Two gripper fingers swing on shafts that one piece must hold above a cylinder. The fingers are mounted on it first; then it is lowered into the body.

Datum: midway between the pivots; x across, y to the back, z up.
- Pivots at x = ±8.25. Each shaft has a 3.02 mm seat, to be pressed in, and a shoulder of 3.97 mm behind it.
- Each finger's hub has a slot for the support, 3.7 mm wide at mid-plane and 2.8 mm in radius about the pivot. The hubs come within 3.2 mm of x = 0.
- Body: a 17 mm bore on z, open at the top, ending in a cone at z = −11.8. A 2 mm cross hole along x at y = −6.2, z = −9. The front wall's top is at z = 0.3, that of the rail on the rear wall at z = 1.6. Two 2.7 mm countersunk holes in the rear wall at z = −2.3 and −8.9.
- A rod end, 8 mm across, moves on the axis up to z = −2.8. Its pin reaches y = 5.3. From each hub an arm reaches past x = 0 through the rod end, within 2.4 mm of y = 0 and up to z = −1.56.
- Thrust up to 121 N upward, at worst on one pivot. 6,000 a year.

I make it a portal: a block between the hubs, a lug out to each pivot, and two legs down into the 17 mm bore, with the rod end moving between them. The shape is open on all sides and small, so it is investment cast in 42CrMo4 and milled where it fits.

Each lug is 3.2 mm thick and 2.6 mm high where it leaves the block. With all the thrust on one pivot it sees 121 × 5.45 / 3.6 = 183 MPa. Only 1 mm of metal surrounds each pressed-in shaft, which is the reason for alloy steel. The 0.02 mm press fit alone pulls the eye's inner rim with about 950 MPa, so the castings must be quenched and tempered to a yield point of at least 900 MPa; the rim then yields a little and the metal round it holds.

The legs' outsides are milled to 16.98 mm as a pilot. The front leg is 4.3 mm thick and stays 0.2 mm off the rod end. Its cross slot is 2.02 mm high, so a 2 mm dowel sets the height, and 2.22 mm long from front to back, so the dowel doesn't fight the pilot. The rear leg, 10 mm wide and 2.9 mm thick, takes two M2.5 threads.

The part in FreeCAD (millimetres):

```python
"""Pivot bridge, built about the brief's datum. The constants' heights (_z) count from the body's base, 44.3 mm below it."""

import FreeCAD as App
import Part
from FreeCAD import Vector

lead_in = 0.3
edge_break = 0.2
body_h = 44.6
body_t = 22  # the body, from front to back
face_y = body_t / 2
rail_h = 1.3
rail_z = body_h + rail_h
seat_d, seat_z, seat_play = 17, 32.5, 0.02
seat_gap, dowel_float = 0.1, 0.1  # the dowel lifts the bridge off the seat's cone and sets its height; the leg's slot leaves it free to front and back
dowel_d = 2
dowel_y = -6.2
dowel_z = 35.3
bridge_screw_z = (42, 35.4)
bridge_screw_d = 2.5
pivot_x, pivot_z = 8.25, 44.3
block_w, block_l, block_edge, block_flute = 5.6, 9, 0.3, 0.7
dimple_d, dimple_y, dimple_deep = 2.6, 2, 0.15
lug_r, lug_t = 2.5, 3.2
block_under, tongue_z, front_leg_y, rear_leg_y, rear_leg_w, bridge_fillet = 1, 42.2, 4.2, 5.6, 10, 0.5
shaft_d = 3
spot_d = 5.2
spot_deep = 0.2
BACK = Vector(0, 1, 0)
FRONT = Vector(0, -1, 0)


def near(a, b):
    return abs(a - b) < 1e-3


def bridge_blank(stock=0.0):
    """The pivot bridge without holes, about the middle between the pivots. Stock lies on the pilot, and on the face that the rod end passes."""
    top, foot = rail_z - pivot_z, seat_z + seat_gap - seat_play / 2 - lead_in - pivot_z
    # Front leg, with its tongue flush with the front wall, and rear leg, flush with the rail
    legs = []
    for w, y, low, high in ((block_w, stock - front_leg_y, foot, body_h - pivot_z), (rear_leg_w, rear_leg_y, foot, top),
                            (block_w, block_flute + block_edge - block_l / 2, tongue_z - pivot_z, body_h - pivot_z)):
        legs.append(Part.makeBox(w, seat_d, high - low, Vector(-w / 2, y if y > 0 else y - seat_d, low)))
    # Their outsides are the pilot; the chamfer at their feet lands on the seat's cone until the dowel is in
    pilot = Part.makeCylinder((seat_d - seat_play) / 2 + stock, body_h, Vector(0, 0, foot))
    if not stock:
        pilot = pilot.makeChamfer(lead_in, [e for e in pilot.Edges if near(e.CenterOfMass.z, foot)])
    legs = legs[0].multiFuse(legs[1:]).common(pilot).removeSplitter()

    # Block between the hubs
    block = Part.makeBox(block_w, block_l / 2 + rear_leg_y, block_under + top, Vector(-block_w / 2, -block_l / 2, -block_under))
    block = block.makeChamfer(block_edge, [e for e in block.Edges if near(e.CenterOfMass.y, -block_l / 2) and near(e.CenterOfMass.z, top)])
    block = block.cut(Part.makeCylinder(block_flute, block_under + top + 2, Vector(0, -block_l / 2, -block_under - 1)))

    # Two lugs
    lugs = Part.makeBox(2 * pivot_x, lug_t, block_under + top, Vector(-pivot_x, -lug_t / 2, -block_under))
    lugs = lugs.multiFuse([Part.makeCylinder(lug_r, lug_t, Vector(x, -lug_t / 2, 0), BACK) for x in (-pivot_x, pivot_x)]).removeSplitter()
    corners = [e for e in lugs.Edges
               if near(e.CenterOfMass.y, 0) and (near(e.CenterOfMass.z, -block_under) or near(e.CenterOfMass.z, top))]
    lugs = lugs.makeFillet(2 * bridge_fillet, corners)

    bridge = block.multiFuse([legs, lugs]).removeSplitter()
    roots = [e for e in bridge.Edges
             if near(abs(e.CenterOfMass.x), block_w / 2) and near(abs(e.CenterOfMass.y), lug_t / 2)]
    bridge = bridge.makeFillet(bridge_fillet, roots)
    return bridge.cut(Part.makeCylinder(dimple_d / 2, dimple_deep, Vector(0, dimple_y, top - dimple_deep)))


bridge = bridge_blank()
for x in (-pivot_x, pivot_x):
    bridge = bridge.cut(Part.makeCylinder(spot_d / 2, spot_deep, Vector(x, lug_t / 2, 0), FRONT))
    spot = Vector(x, lug_t / 2 - spot_deep, 0)
    bridge = bridge.cut(Part.makeCylinder(shaft_d / 2, lug_t, spot, FRONT))
    bridge = bridge.cut(Part.makeCone(shaft_d / 2 + edge_break, shaft_d / 2, edge_break, spot, FRONT))
for z in bridge_screw_z:
    bridge = bridge.cut(Part.makeCylinder(bridge_screw_d / 2, face_y - rear_leg_y, Vector(0, face_y, z - pivot_z), FRONT))

# Slot for the dowel, with its lead-in
slot_r = (dowel_d + seat_play) / 2
slot_z = dowel_z - pivot_z
front, rear = dowel_y - dowel_float, dowel_y + dowel_float
a = Vector(-block_w, rear, slot_z - slot_r)
b = Vector(-block_w, rear, slot_z + slot_r)
c = Vector(-block_w, front, slot_z + slot_r)
d = Vector(-block_w, front, slot_z - slot_r)
slot = Part.Wire([
    Part.Arc(a, Vector(-block_w, rear + slot_r, slot_z), b).toShape(),
    Part.LineSegment(b, c).toShape(),
    Part.Arc(c, Vector(-block_w, front - slot_r, slot_z), d).toShape(),
    Part.LineSegment(d, a).toShape(),
])
bridge = bridge.cut(Part.Face(slot).extrude(Vector(2 * block_w, 0, 0))).removeSplitter()
mouth = Vector(block_w / 2, dowel_y, slot_z)
bridge = bridge.makeChamfer(edge_break, [e for e in bridge.Edges if (e.CenterOfMass - mouth).Length < dowel_d])

result = bridge
Part.show(result)
```
